Yarn is wound on this part, and the finished cake is pushed off its free end with up to 30 N. Cakes weigh up to 250 g and take up about 138 mm of length. The yarn's first end has to be caught at the tip and let go without a knot.

Heights in mm from the lower face of a wooden flange, which is 16 thick with a 32 bore and is fixed to your part for good. The part turns on a steel pin, 7.95 across, that ends at 40.5. Two bearings sit in it, both fitted from below: 8 × 22 × 7 at 0 to 7, and 8 × 16 × 5 at 35 to 40. A screw with a head of 9.5 × 3.7 then goes on the pin's end, put in and driven from the tip.

The tip may reach 230. Humidity varies from 30 to 70%. Yearly need: 3,000.

I turn the spindle from beech, 44 mm across. Above the flange it is 172 mm long, which leaves 34 mm beyond a full cake. A 31.9 mm tenon goes through the flange and is glued.

Both bearing seats are bored from the tenon end, 0.1 mm tight. Between them the hole is 17 mm wide, so the small bearing passes freely, and a 2 mm taper leads it into its seat. The large seat leaves 5 mm of wood in the tenon.

The press fit alone doesn't last. From 50 to 70% humidity beech takes up about 4% of moisture, and a 16 mm hole grows by 0.13 mm along the radius of the rings and 0.26 mm along the rings. Both outer rings are therefore pressed in with epoxy. At the small bearing it also keeps the spindle on the pin when a cake is pushed off.

A 12 mm bore runs on to the tip and lets the screw's head and a long driver through. It is narrower than the 16 mm bearing, so it leaves a shoulder to press against.

The last 60 mm is opened to 28 mm, which takes about 20 g off the tip. A saw cut, 1.5 mm wide and 9 mm deep, crosses the 8 mm walls there; the yarn's end wedges in it and pulls out again.

The part in CadQuery (millimetres):

```python
"""Spindle."""

import cadquery as cq

B608, B688 = (8, 22, 7, 12.5), (8, 16, 5, 10.6)  # bore, outside, width, inner ring
TIGHT, GLUE = 0.1, 0.1  # press fit and glue gap in wood
EDGE = 0.5  # broken edges and lead-ins
ROOM = 0.5  # all round the small bearing on its way to its seat
ARM_BORE = 12
FLANGE_T = 16
SPINDLE_D, SPINDLE_L, RECESS_D, SLOT_W, SLOT_DEPTH = 44, 172, 28, 1.5, 9
RECESS_DEPTH, TENON_D, SPINDLE_SEAT_DEPTH = 60, 32, 40
SEAT_LEAD = 2  # taper that leads the inner bearing into its seat

tip, lead = FLANGE_T + SPINDLE_L, SPINDLE_SEAT_DEPTH - B688[2] - SEAT_LEAD

bore = (
    cq.Workplane("XZ")
    .polyline([
        (0, 0),
        ((B608[1] - TIGHT) / 2, 0),
        ((B608[1] - TIGHT) / 2, B608[2]),
        (B688[1] / 2 + ROOM, B608[2]),
        (B688[1] / 2 + ROOM, lead),
        ((B688[1] - TIGHT) / 2, lead + SEAT_LEAD),
        ((B688[1] - TIGHT) / 2, SPINDLE_SEAT_DEPTH),
        (ARM_BORE / 2, SPINDLE_SEAT_DEPTH),  # the bobbin's screw and its driver go in from the tip
        (ARM_BORE / 2, tip - RECESS_DEPTH),
        (RECESS_D / 2, tip - RECESS_DEPTH),
        (RECESS_D / 2, tip),
        (0, tip),
    ])
    .close()
    .revolve(360, (0, 0, 0), (0, 1, 0))
)

slot = (
    cq.Workplane("XY", origin=(0, 0, tip))
    .rect(SLOT_W, 2 * SPINDLE_D)
    .extrude(-SLOT_DEPTH)
)

spindle = (
    cq.Workplane("XY")
    .circle((TENON_D - GLUE) / 2)
    .extrude(FLANGE_T)
    .union(cq.Workplane("XY", origin=(0, 0, FLANGE_T)).circle(SPINDLE_D / 2).extrude(SPINDLE_L))
    .faces("<Z or >Z")
    .edges()
    .chamfer(EDGE)
    .cut(bore)
    .cut(slot)
)

result = spindle
```
